Two flat joints between the plastic shells of an actuator's electronics housing must keep out dust and splashes (IP54) at 0 to 50 °C, and both take the same gasket, 100,000 a year. It lies in a groove 2.0 mm wide and 0.65 mm deep, which the next shell covers flat when the screws pull the shells into contact. The groove's outer edge measures 64.4 x 72.4 mm; its front side runs straight for 53 mm and then slopes back 1.3 mm toward each corner. The corners are rounded to 1.2 mm in front and 2.2 mm at the rear; on the groove's inner edge all four have 1.2 mm.

The closed groove has a section of 2.0 × 0.65 = 1.3 mm², and the gasket must press on its floor and on the shell above. Solid rubber 1.9 mm wide and 1 mm thick has 1.9 mm², so it would have nowhere to go and would hold the shells apart. I therefore use closed-cell EPDM sponge, which gives way within its own volume and does not soak up water.

The sheet is 1 mm thick, so the joint squeezes it by 35%. The shells touch beside the groove and set that squeeze, however hard the screws are tightened.

The band is 1.9 mm wide. It fits the groove's inner edge and leaves 0.1 mm at the outer one for laying it in. It is one closed ring that follows the groove round its corners, so there is no butt joint to leak. A steel-rule die cuts it from flat sheet in one stroke, and the same ring serves both joints.

The part in OpenSCAD (millimetres):

```openscad
// Module gasket.

$fn = 96;

MODULE_FRONT = 39.5;
TAIL = 113.5;
MODULE_X = 33;
FACET_X = 26.5;
GASKET = 1;
GASKET_WIDTH = 1.9;
GASKET_LAND = 0.8;
eps = 0.01;

// Corners are [x, y, radius], counter-clockwise around a convex outline.
function both_sides(half) = concat(
    half,
    [for (i = [len(half) - 1 : -1 : 0]) [-half[i][0], half[i][1], half[i][2]]]
);

// Unit direction of the edge that leaves corner k.
function edge_dir(corners, k) =
    let (
        n = len(corners),
        p = corners[k % n],
        q = corners[(k + 1) % n],
        d = [q[0] - p[0], q[1] - p[1]]
    )
    d / norm(d);

// Shift of corner k when both of its edges move inwards by 1.
function inward(corners, k) =
    let (
        a = edge_dir(corners, k + len(corners) - 1),
        b = edge_dir(corners, k),
        step = (a + b) / (1 + a * b)
    )
    [-step[1], step[0]];

function inset(corners, by) = [
    for (k = [0 : len(corners) - 1])
        let (c = corners[k], move = by * inward(corners, k))
        [c[0] + move[0], c[1] + move[1], c[2] > 0 ? max(c[2] - by, 1.2) : 0]
];

// Points of corner k: the corner itself, or its fillet from tangent to tangent.
function corner_points(corners, k) =
    let (
        c = corners[k],
        r = c[2],
        a = edge_dir(corners, k + len(corners) - 1),
        b = edge_dir(corners, k),
        turn = atan2(a[0] * b[1] - a[1] * b[0], a * b),
        start = atan2(a[1], a[0]) - 90,
        centre = [c[0], c[1]] + r * inward(corners, k),
        steps = ceil($fn * turn / 360)
    )
    r > 0
        ? [for (i = [0 : steps])
              let (t = start + turn * i / steps)
              centre + r * [cos(t), sin(t)]]
        : [[c[0], c[1]]];

MODULE_PLAN = both_sides([
    [FACET_X, MODULE_FRONT, 0],
    [MODULE_X, MODULE_FRONT + 1.5, 2],
    [MODULE_X, TAIL, 3]
]);
MODULE_GASKET_PLAN = inset(MODULE_PLAN, GASKET_LAND + 0.1);

module outline(corners) {
    polygon([
        for (k = [0 : len(corners) - 1])
            for (p = corner_points(corners, k)) p
    ]);
}

// An outline extruded from start to end.
module pad(corners, start, end) {
    translate([0, 0, start])
        linear_extrude(height = end - start)
            outline(corners);
}

plan = MODULE_GASKET_PLAN;
width = GASKET_WIDTH;
z0 = 0;
z1 = GASKET;

difference() {
    pad(plan, z0, z1);
    pad(inset(plan, width), z0 - eps, z1 + eps);
}
```
